This is the main structure of a 4.5 kg indoor robot that carries another 5 kg; 200 a year. Datum: ground under the robot's middle, x aft, z up, mm.

- Gearmotors, one a side: 37 diameter, 54 long, shaft at x -74, z 50, boss 12, M3 threads on a 31 circle centred 7 aft, the lowest at z 34.5. Outside the wall each has a 2.5 flange with screw heads 1.7 high. Tyres start at y ±72.5.
- Castor beam: across at x 81, z 53 to 73, rocking 4°; its buffers stop against you at y ±76, z 88.5. At z 28 the castors sweep a radius of 35 about y ±96.5.
- Two beam brackets: wall screws at x 49 and 113, z 55 and 67; floor screws at x 56.5 and 105.5, y ±56; floor studs at x 54 and 108, y ±20.
- Battery: 96 x 69 x 52, centred, strapped down.
- Board tray: tongues 6 wide at x -104 and -44, z 69; screws at x -88 and -60, z 77.5.
- Upper frame: underside z 90.4, fixings at y ±75, x -118.5, -21.5, 43, 107.5.
- Rear panel: two tongues 12 x 1.5, y ±40, z 44.
- Wires: a bundle 6 high and 4 deep along the inside of each wall, centred at z 76, tied to the wall at x -10 and 35.

Everything hangs between two side walls, so I make a hat section: floor, two walls and outward flanges, laser-cut and bent from 1.9 mm 5052, then powder-coated. The bends give the stiffness and no welding is needed.

The walls' outer faces are 134 mm apart. Motor flange and screw heads then end at y 71.2, which leaves 1.3 mm to the tyre. The floor's underside is at z 28.2, and its top clears the gearheads by 1.4 mm.

Windows 41 mm wide through wall and floor let the beam out and the castors swing in. Beside each tyre the flange is cut away, and two flared slots in the wall's edge take the tray's tongues from above. Four floor slots take the battery straps.

The flange's cut beside the tyre is 77 mm long and ends 6 mm from the centres of the self-clinching studs at x -118.5. An M3 stud of that kind needs 5.6 mm to an edge, and an 80 mm cut would leave it only 4.5 mm. The tyre clears the cut's ends by 4.5 mm.

The nose ramps up at 22°. The tail wall stops at z 56, so a driver passes over it to the pivot. The lowest motor holes end 0.8 mm above the floor's bend, so they are drilled after bending.

CAD program (build123d, mm):

```python
"""Chassis."""

import math
from build123d import *

LEFT, RIGHT = -1, 1
SIDES = (LEFT, RIGHT)
FRONT, REAR = -1, 1
THIN, THICK, HEAVY = 1.52, 1.9, 3.04
M3 = 3
M3_CLEAR = 3.4
M3_LOOSE = 3.6
CLINCH_HOLE = 4.2
FIT_PLAY = 0.3  # a side, where one sheet piece goes into another: 0.14 for powder, the rest for the bends
BODY, HEIGHT = 281, 110
HALF = BODY / 2
DECK_Z = HEIGHT - HEAVY
POST_H = 15
FRAME_TOP = DECK_Z - POST_H
FRAME_Z = FRAME_TOP - THIN
FLOOR_Z = 28.2
WALL_OUT = 67
FLANGE_OUT = 81.5
CHASSIS_X = (-137, 123)
RAMP_X, RAMP_ANGLE, RAMP_L, END_W = -90, 22, 50, 126
TAIL_WALL_Z = 56  # a driver passes over it to the pivot
FLOOR_BEND_X = (-86, 116.5)
FLANGE_NOTCH_L, FLANGE_NOTCH_Z = 77, 84  # it ends 6 from the studs' centres, which need 5.6
FLANGE_SCREW_X, FLANGE_SCREW_Y = (-21.5, 43, 107.5), 75
FLANGE_STUD_X = -118.5  # two studs locate the upper frame and hold its nose down
STRAP_X, STRAP_Y, STRAP_SLOT_L, STRAP_SLOT_W = (-29.5, 29.5), 35.5, 35, 4
WINDOW_L, WINDOW_Y, WINDOW_Z, WINDOW_R = 41, 56, 80, 4
PLATE_SCREW_DX = 24.5
PLATE_SCREW_Y = 56
AXLE_X = -74
TYRE_D = 100
AXLE_Z = TYRE_D / 2
GEAR_OFFSET = 7
GEAR_PCD = 31
GEAR_BOSS_HOLE = 12.3
GEAR_THREADS = [(GEAR_OFFSET + GEAR_PCD / 2 * math.sin(k * math.pi / 3), GEAR_PCD / 2 * math.cos(k * math.pi / 3)) for k in range(6)]
GEAR_HOLES = GEAR_THREADS[:4]  # four of the six: the wheel's bearing housing covers the other two
SWIVEL_X = 81
PLATE_SCREWS = [(SWIVEL_X + e * PLATE_SCREW_DX, s * PLATE_SCREW_Y) for e in (FRONT, REAR) for s in SIDES]
EAR_SCREW_DX = 32
EAR_SCREW_Z = (55, 67)
FOOT_STUD_DX, FOOT_STUD_Y = 27, 20  # flush-head studs, pressed in from below
FOOT_STUDS = [(SWIVEL_X + e * FOOT_STUD_DX, s * FOOT_STUD_Y) for e in (FRONT, REAR) for s in SIDES]
LOOM_PITCH = 2
LOOM_Z = 76
TIE_X = (-10, 35)
TIE_T = 1
TIE_HOLE_Z = [LOOM_Z + e * (3 * LOOM_PITCH + TIE_T) / 2 for e in (-1, 1)]
TRAY_Z = 69
TRAY_SCREW_DX = 14
TRAY_SCREW_Z = 77.5
TRAY_TONGUE_DX, TRAY_TONGUE_W, SLOT_FLARE = 30, 6, 1.5  # four tongues land in slots of the walls
TRAY_SCREW_X, TRAY_TONGUE_X = [[AXLE_X + e * dx for e in (FRONT, REAR)] for dx in (TRAY_SCREW_DX, TRAY_TONGUE_DX)]
SILL_Z = 44
PILOT_Y = 40
PILOT_W = 12


def rounded(*corners):
    """A face through corners (x, y) or (x, y, radius)."""
    points, runs = [Vector(*c[:2]) for c in corners], []
    for k, corner in enumerate(corners):
        here = points[k]
        if len(corner) < 3 or not corner[2]:
            runs.append([here])
            continue
        back, on = (points[k - 1] - here).normalized(), (points[(k + 1) % len(points)] - here).normalized()
        half, r = math.acos(back.dot(on)) / 2, corner[2]
        reach, sag = r / math.tan(half), r / math.sin(half) - r
        runs.append([here + back * reach, here + (back + on).normalized() * sag, here + on * reach])
    edges = []
    for run, after in zip(runs, runs[1:] + runs[:1]):
        if len(run) == 3:
            edges.append(Edge.make_three_point_arc(*run))
        if (after[0] - run[-1]).length > 1e-6:
            edges.append(Edge.make_line(run[-1], after[0]))
    face = Face(Wire(edges))
    return face if face.normal_at().Z > 0 else -face


def bent(t, *points):
    """The section of sheet t thick that lies to the left of a run of points, bent to an inside radius of t."""
    points = [Vector(*p) for p in points]
    ways = [(b - a).normalized() for a, b in zip(points, points[1:])]
    near, far = [], []
    for k, here in enumerate(points):
        a, b = ways[max(k - 1, 0)], ways[min(k, len(ways) - 1)]
        across = Vector(-a.Y - b.Y, a.X + b.X) * (t / (1 + a.dot(b)))
        turn = a.cross(b).Z
        r_near, r_far = (0, 0) if abs(turn) < 1e-9 else (2 * t, t) if turn > 0 else (t, 2 * t)
        near.append((here.X, here.Y, r_near))
        far.append((here.X + across.X, here.Y + across.Y, r_far))
    return rounded(*near, *far[::-1])


FLANGE_SCREWS = [(x, s * FLANGE_SCREW_Y) for x in FLANGE_SCREW_X for s in SIDES]
FLANGE_STUDS = [(FLANGE_STUD_X, s * FLANGE_SCREW_Y) for s in SIDES]
WALL_FOOT_Z = FLOOR_Z + 2 * THICK
RAMP_RISE = math.tan(math.radians(RAMP_ANGLE))


def wall_nose():
    """The side wall's lower edge beside the ramp, in (x, z)."""
    return [(RAMP_X - (WALL_FOOT_Z - FLOOR_Z) / RAMP_RISE, WALL_FOOT_Z), (CHASSIS_X[0], FLOOR_Z + (RAMP_X - CHASSIS_X[0]) * RAMP_RISE)]


def wall_notch():
    """The side wall's upper edge beside the tyre, in (x, z), with the flared slots for the tray's tongues."""
    half, corners = TRAY_TONGUE_W / 2 + FIT_PLAY, [(AXLE_X - FLANGE_NOTCH_L / 2, FLANGE_NOTCH_Z, 2)]
    flank = [(half + SLOT_FLARE, FLANGE_NOTCH_Z), (half, FLANGE_NOTCH_Z - 2 * SLOT_FLARE), (half, TRAY_Z)]
    for x in TRAY_TONGUE_X:
        corners += [(x - dx, z) for dx, z in flank] + [(x + dx, z) for dx, z in flank[::-1]]
    return corners + [(AXLE_X + FLANGE_NOTCH_L / 2, FLANGE_NOTCH_Z, 2)]


def wall_holes():
    """(x, z, diameter) of the holes in each side wall."""
    return ([(AXLE_X, AXLE_Z, GEAR_BOSS_HOLE)] + [(AXLE_X + x, AXLE_Z + z, M3_CLEAR) for x, z in GEAR_HOLES]
            + [(x, TRAY_SCREW_Z, M3_LOOSE) for x in TRAY_SCREW_X] + [(SWIVEL_X + e * EAR_SCREW_DX, z, M3_LOOSE) for e in (FRONT, REAR) for z in EAR_SCREW_Z]
            + [(x, z, M3_CLEAR) for x in TIE_X for z in TIE_HOLE_Z])


def pilot_slots():
    """The tail wall's slots for the rear panel's tongues, about the point midway between them."""
    with BuildSketch() as slots:
        with GridLocations(2 * PILOT_Y, 0, 2, 1):
            Rectangle(PILOT_W + 2 * FIT_PLAY, THIN + 2 * FIT_PLAY)
    return slots.sketch


nose, tail = CHASSIS_X
ramp_end = (RAMP_X - RAMP_L * math.cos(math.radians(RAMP_ANGLE)), FLOOR_Z + RAMP_L * math.sin(math.radians(RAMP_ANGLE)))
under = FRAME_Z - THICK
with BuildPart() as chassis:
    # hat section
    with BuildSketch(Plane.YZ.offset(nose)):
        add(bent(THICK, (-FLANGE_OUT, under), (-WALL_OUT, under), (-WALL_OUT, FLOOR_Z), (WALL_OUT, FLOOR_Z), (WALL_OUT, under), (FLANGE_OUT, under)))
    extrude(amount=tail - nose)
    with BuildSketch(Plane.XZ):
        add(rounded((FLOOR_BEND_X[0], 0), (FLOOR_BEND_X[0], WALL_FOOT_Z), *wall_nose(), (nose, 0)))
        with Locations((FLOOR_BEND_X[1], WALL_FOOT_Z)):
            Rectangle(20, 20, align=(Align.MIN, Align.MAX))
        add(rounded((AXLE_X - FLANGE_NOTCH_L / 2, HEIGHT), *wall_notch(), (AXLE_X + FLANGE_NOTCH_L / 2, HEIGHT)))
        for x, z, d in wall_holes():
            with Locations((x, z)):
                Circle(d / 2)
    extrude(amount=HALF, both=True, mode=Mode.SUBTRACT)
    # ramp and tail wall
    with BuildSketch(Plane.XZ):
        add(bent(THICK, ramp_end, (RAMP_X, FLOOR_Z), (tail, FLOOR_Z), (tail, TAIL_WALL_Z)))
    extrude(amount=END_W / 2, both=True)
    extrude(Plane.YZ.offset(tail) * Pos(0, SILL_Z + THIN / 2) * pilot_slots(), 2 * THICK, both=True, mode=Mode.SUBTRACT)
    # windows for the swing arm and the castors, through wall and floor
    with BuildSketch(Plane.XZ):
        with Locations((SWIVEL_X, WINDOW_Z)):
            RectangleRounded(WINDOW_L, WINDOW_Z - WALL_FOOT_Z + WINDOW_R + 1, WINDOW_R, align=(Align.CENTER, Align.MAX))
        with Locations((SWIVEL_X, WALL_FOOT_Z)):
            Rectangle(WINDOW_L, 20, align=(Align.CENTER, Align.MAX), mode=Mode.SUBTRACT)
    extrude(amount=HALF, both=True, mode=Mode.SUBTRACT)
    with BuildSketch():
        with Locations(*[(SWIVEL_X, s * (WINDOW_Y + 15)) for s in SIDES]):
            RectangleRounded(WINDOW_L, 30, WINDOW_R)
        with Locations(*[(x, s * STRAP_Y) for x in STRAP_X for s in SIDES]):
            SlotOverall(STRAP_SLOT_L, STRAP_SLOT_W)
        with Locations(*PLATE_SCREWS):
            Circle(M3_LOOSE / 2)
        with Locations(*FOOT_STUDS):
            Circle(M3 / 2)
    extrude(amount=WALL_FOOT_Z + 1, mode=Mode.SUBTRACT)
    with Locations(*[(x, y, FRAME_Z) for x, y in FLANGE_SCREWS]):
        Hole(CLINCH_HOLE / 2, THICK)
    with Locations(*[(x, y, FRAME_Z) for x, y in FLANGE_STUDS]):
        Hole(M3 / 2, THICK)

result = chassis.part
```
